When current fails, magnets pull this plate 0.3 mm onto two ring-shaped poles, and friction then holds a servomotor's shaft. Measured rearward from the plate's front face, which rests on a hub's 60 mm step when lifted, the outer pole lies at 8.3 mm and spans 97 to 110 mm, and the inner one, 0.03 mm further back, spans 54 to 75 mm; a friction lining fills the room between the poles, level with the outer one; a 53.92 mm collar guides the plate, and a flat spring 0.8 mm thick lies on its front, with 4 mm rivets of 6 mm grip, their heads 7 mm across and 2.4 mm high, at 90°, 210° and 330° on an 84 mm circle and M4 screw heads, 7 mm across and 4 mm high, at 30°, 150° and 270°. The pull is 3500 N cold, the brake reaches 120 °C and must sometimes stop a turning shaft, and 5000 plates a year are required.

The plate is both magnetic path and friction face. Mild steel S235 carries the flux, and a thin hardened case, ground flat, takes the wear. It is turned from heavy tube, which wastes little from the middle.

It is 8 mm thick, 108 mm outside and 54 mm in the bore. The pull needs about 1.4 T over the inner pole's 2130 mm². On the rivet circle some 1770 mm² of steel is left between the holes, so the flux there is about 1.7 T. That is near saturation, and a thinner plate would lose force.

Nothing may stand out of the friction face. The rivets' heads sit in 8.5 mm counterbores 2.8 mm deep, which leave 5.2 mm of web; with the spring this makes the 6 mm grip. Three 8.5 mm through holes clear the screw heads while the plate moves.

The model, in build123d:

```python
"""Armature."""

from math import cos, radians, sin
from build123d import *

LEAD = 0.5  # lead-in chamfers
INNER_POLE_BORE = 54
ARMATURE_D = 108
ARMATURE_T = 8
SPRING_T = 0.8
RIVET_PCD = 84
RIVET_GRIP = 6
RIVET_HOLE = 4.1
RIVET_ROOM_D = 8.5
HUB_SCREW_ANGLES, ARMATURE_RIVET_ANGLES = (30, 150, 270), (90, 210, 330)
ARMATURE_WEB = RIVET_GRIP - SPRING_T


def polar(r, angle):
    return r * cos(radians(angle)), r * sin(radians(angle))


def on_circle(diameter, angles):
    return [polar(diameter / 2, a) for a in angles]


def raised(points, z):
    return [(x, y, z) for x, y in points]


def profile(*points, on=Plane.XZ):
    """A closed outline through (u, v) or (u, v, corner radius); on the XZ plane it is a half section to revolve."""
    with BuildSketch(on) as sketch:
        with BuildLine():
            Polyline(*[p[:2] for p in points], close=True)
        make_face()
        for u, v, radius in (p for p in points if len(p) == 3):
            fillet(sketch.vertices().sort_by_distance((u, v, 0))[0], radius)
    return sketch.sketch


HUB_SCREWS, ARMATURE_RIVETS = on_circle(RIVET_PCD, HUB_SCREW_ANGLES), on_circle(RIVET_PCD, ARMATURE_RIVET_ANGLES)
ARMATURE_OUTSIDE = [(ARMATURE_D / 2 - LEAD, 0), (ARMATURE_D / 2, LEAD), (ARMATURE_D / 2, ARMATURE_T - LEAD), (ARMATURE_D / 2 - LEAD, ARMATURE_T)]
ARMATURE_INSIDE = [(INNER_POLE_BORE / 2 + LEAD, 0), (INNER_POLE_BORE / 2, LEAD), (INNER_POLE_BORE / 2, ARMATURE_T - LEAD),
                   (INNER_POLE_BORE / 2 + LEAD, ARMATURE_T)]

with BuildPart() as armature:
    revolve(profile(*ARMATURE_OUTSIDE, *ARMATURE_INSIDE[::-1]), Axis.Z)
    with Locations(raised(ARMATURE_RIVETS, ARMATURE_T)):
        CounterBoreHole(RIVET_HOLE / 2, RIVET_ROOM_D / 2, ARMATURE_T - ARMATURE_WEB)
    with Locations(raised(HUB_SCREWS, ARMATURE_T)):
        Hole(RIVET_ROOM_D / 2)

result = armature.part
```
